- Job: close the open side of a small cast box on a robot, which holds a backup circuit board. The opening faces sideways.
- Box rim: 136 mm wide and 107 mm high outside, milled flat, corners rounded by 10 mm or less.
- Threads: four M5, at the corners of a 118 × 90 mm rectangle, 9 mm in from the rim's sides and top and 8 mm from its bottom.
- Seal: a foam ring about 7 mm wide on the rim, widened round the screws, 3 mm thick and pressed to 2 mm.
- Nothing is mounted on the lid, and nothing inside comes near it.
- The robot is hosed down: IP65. The lid is opened to service the board.
- Needed: 400 a year.

Since the rim is flat and the foam takes up unevenness, the lid can be a plain flat plate. A folded edge would add bending work without improving the seal.

I make it 134 × 106 mm, level with the rim at the bottom and 1 mm inside it elsewhere. The 5.5 mm holes let it shift by 0.25 mm on its M5 screws, which is the most that it can overhang. Its corners are rounded by 8 mm to follow the rim.

The sheet is 1.9 mm DC01. It has only the foam's pressure to carry between screws that are 118 mm apart at most. The hole centres are 8 mm from the edges, directly over the widened foam.

Laser cutting makes outline and holes together. The lid is then tumbled to take off the sharp edges, so that the powder coat covers them too.

The model, in build123d:

```python
"""Junction lid."""

from types import SimpleNamespace as Sizes
from build123d import *

CLEAR = {3: 3.4, 4: 4.5, 5: 5.5, 6: 6.6, 8: 9, 10: 11, 12: 13.5, 16: 17.5, 20: 22}  # ISO 273 medium


def row(pitch, count, middle=0):
    return [middle + pitch * (k - (count - 1) / 2) for k in range(count)]


SHEET = 1.9
BOX_PAD_X = -196
JBOX = Sizes(x=(-332, BOX_PAD_X), y=(-30, 50), z=(272, 380), wall=5, leg=(20, 208), corner=10)
JBOX_SIZE = (JBOX.x[1] - JBOX.x[0], JBOX.z[1] - JBOX.z[0])
JBOX_LID_SCREWS = [(x, z) for x in row(JBOX_SIZE[0] - 18, 2) for z in row(JBOX_SIZE[1] - 18, 2)]
size = (JBOX_SIZE[0] - 2, JBOX_SIZE[1] - 2)
t = SHEET
corner = JBOX.corner - 2
holes = [(JBOX_LID_SCREWS, CLEAR[5])]
at = (0, 0)

with BuildPart() as part:
    with BuildSketch():
        with Locations(at):
            RectangleRounded(*size, corner)
        for points, d in holes:
            with Locations(*[tuple(p)[:2] for p in points]):
                Circle(d / 2, mode=Mode.SUBTRACT)
    extrude(amount=t)

result = part.part
```
